Each leg of a rover's suspension is centred by a coil spring that pushes up against a 3 mm sheet shelf with one 6.6 mm hole on the spring's axis; this part seats the spring there and keeps it from buckling. The spring is 62 mm outside, of 3.7 mm wire, 285 mm long when free and about 173 as fitted, and its lower end tilts by up to 25° with the leg. Inside it hangs a domed rubber buffer, 30 mm across and 35 long with an M6 thread in its flat end, whose tip must lie 50 mm below the shelf and which passes on blows of up to 800 N. It lives outdoors, and four are needed a year.

The buffer's tip at 50 mm and its length of 35 fix a floor 15 mm thick. One M6 screw through shelf and floor then holds both pieces. I turn the seat from nylon rod, which needs no coating outdoors and doesn't scrape the spring.

A 62 mm flange takes the end coil, and a 54 mm spigot centres it in its 54.6 mm bore. A spring this slender, with a tilting foot, wants to bow, so the seat carries on downwards as a cup. At 50 mm outside it leaves the coils 2.3 mm a side to lean before it guides them. Its 44 mm bore leaves the rubber 7 mm all round to bulge.

The cup ends 40 mm below the shelf, so the dome stands 10 mm proud and takes the blow first. On the floor under the buffer, 800 N makes about 1.5 MPa. The bore is opened with a 14 mm drill, whose point stays in the floor.

The model, in OpenSCAD:

```openscad
// Upper seat, drawn upside down: z = 0 lies against the shelf's underside, and z runs down from it.

$fn = 128;

CLEAR = 6.6;  // clearance hole for M6
EDGE = 0.5;  // chamfer on turned edges

SPRING_D = 62;
SEAT_FLANGE = 3;
SEAT_SPIGOT = 5;
SEAT_SPIGOT_D = 54;
SEAT_HEIGHT = 15;
SEAT_FOOT = SEAT_FLANGE + SEAT_SPIGOT;

// the upper seat reaches down round the buffer and guides the coils against buckling
CUP_D = 50;
CUP_BORE = 44;
CUP_HEIGHT = 40;
CUP_PILOT = 14;  // its drill's point stays in the floor
POINT = 0.3 * CUP_PILOT;

module half_section() {
    polygon([
        // outside, from z = 0
        [SPRING_D / 2 - EDGE, 0],
        [SPRING_D / 2, EDGE],
        [SPRING_D / 2, SEAT_FLANGE - EDGE],
        [SPRING_D / 2 - EDGE, SEAT_FLANGE],
        [SEAT_SPIGOT_D / 2, SEAT_FLANGE],
        [SEAT_SPIGOT_D / 2, SEAT_FOOT - EDGE],
        [SEAT_SPIGOT_D / 2 - EDGE, SEAT_FOOT],
        [CUP_D / 2, SEAT_FOOT],
        [CUP_D / 2, CUP_HEIGHT - EDGE],
        [CUP_D / 2 - EDGE, CUP_HEIGHT],
        // inside, back to z = 0
        [CUP_BORE / 2 + EDGE, CUP_HEIGHT],
        [CUP_BORE / 2, CUP_HEIGHT - EDGE],
        [CUP_BORE / 2, SEAT_HEIGHT],
        [CLEAR / 2, SEAT_HEIGHT],
        [CLEAR / 2, EDGE],
        [CLEAR / 2 + EDGE, 0]
    ]);
}

module drill() {
    rotate_extrude()
        polygon([
            [0, SEAT_HEIGHT - POINT],
            [CUP_PILOT / 2, SEAT_HEIGHT],
            [CUP_PILOT / 2, CUP_HEIGHT],
            [0, CUP_HEIGHT]
        ]);
}

difference() {
    rotate_extrude() half_section();
    drill();
}
```
